In an air regulator, this nut climbs down a turning screw and compresses the setting spring. Heights count from the face that the spring bears on, upward positive.

- Screw: steel, M8 x 1.25 left hand, greased. The nut travels 13.75 mm between a collar and an end washer that are 23.25 mm apart. The collar meets the nut at +3 mm, and the last 1.25 mm of shank under it has no full thread.
- Spring: 27.5 mm outside, 17.5 mm bore, up to 1,418 N. The nut must centre it.
- Housing: a plastic hexagonal bore that stops rotation, 29.1 mm across flats at the top of the travel and 29.4 at the bottom, about 32.8 across its rounded corners.
- The thread's torque on the nut reaches 1 N m.
- Quantity: 60,000 a year.

Brass runs well on a greased steel screw and forms cold, so the nut is headed from C260, trimmed to its hexagon, pierced and tapped left-handed. All its steps lie along one axis, as heading needs.

The hexagon is 28.6 mm across flats, which slides with 0.5 mm to spare at the bore's narrow end. Its corners are cut to 31.8 mm to clear the housing's rounded ones.

A 17 mm hub enters the spring's bore with 0.5 mm of play. It also gives the thread its length: 6.5 mm of hub and 3 mm of flange make the 9.5 mm that the travel leaves.

The spring's wire presses on the flange 2.75 mm outside the hub. Taken as a cantilever round the hub, the flange sees 1,418 × 2.75/80 mm³ = 49 MPa.

A countersink, 10 mm across, clears the unfinished thread under the collar.

The model, in FreeCAD:

```python
"""Adjusting nut. Origin: the face that the spring bears on."""

import math

import FreeCAD as App
import Part
from FreeCAD import Vector

M8 = 8
NUT_AF, NUT_FLANGE, NUT_H, NUT_SINK_D = 28.6, 3, 9.5, 10
MAIN_WIRE = 5
MAIN_D = 27.5
SPRING_HUB_D = MAIN_D - 2 * MAIN_WIRE - 0.5  # the hub centres the spring, with 0.5 mm of play


def hexagon(across_flats):
    radius = across_flats / 2 / math.cos(math.radians(30))
    angles = [math.radians(60 * i) for i in range(7)]
    return Part.Face(Part.makePolygon([Vector(radius * math.cos(a), radius * math.sin(a), 0) for a in angles]))


bottom = NUT_FLANGE - NUT_H

nut = hexagon(NUT_AF).extrude(Vector(0, 0, NUT_FLANGE))
# turned so that the cylinder's seam lies off the hexagon's corners
rounding = Part.makeCylinder(NUT_AF / 2 + 1.6, 2 * NUT_FLANGE, Vector(0, 0, -NUT_FLANGE))
nut = nut.common(rounding.rotated(Vector(0, 0, 0), Vector(0, 0, 1), 30))

hub = Part.makeCylinder(SPRING_HUB_D / 2, -bottom, Vector(0, 0, bottom))
hub = hub.makeFillet(1, [e for e in hub.Edges if abs(e.CenterOfMass.z - bottom) < 1e-6])
nut = nut.fuse(hub).removeSplitter()

sink_depth = (NUT_SINK_D - M8) / 2
nut = nut.cut(Part.makeCylinder(M8 / 2, NUT_H, Vector(0, 0, bottom)))
# clears the run-out of the screw's thread
nut = nut.cut(Part.makeCone(M8 / 2, NUT_SINK_D / 2, sink_depth, Vector(0, 0, NUT_FLANGE - sink_depth)))

result = nut
Part.show(result)
```
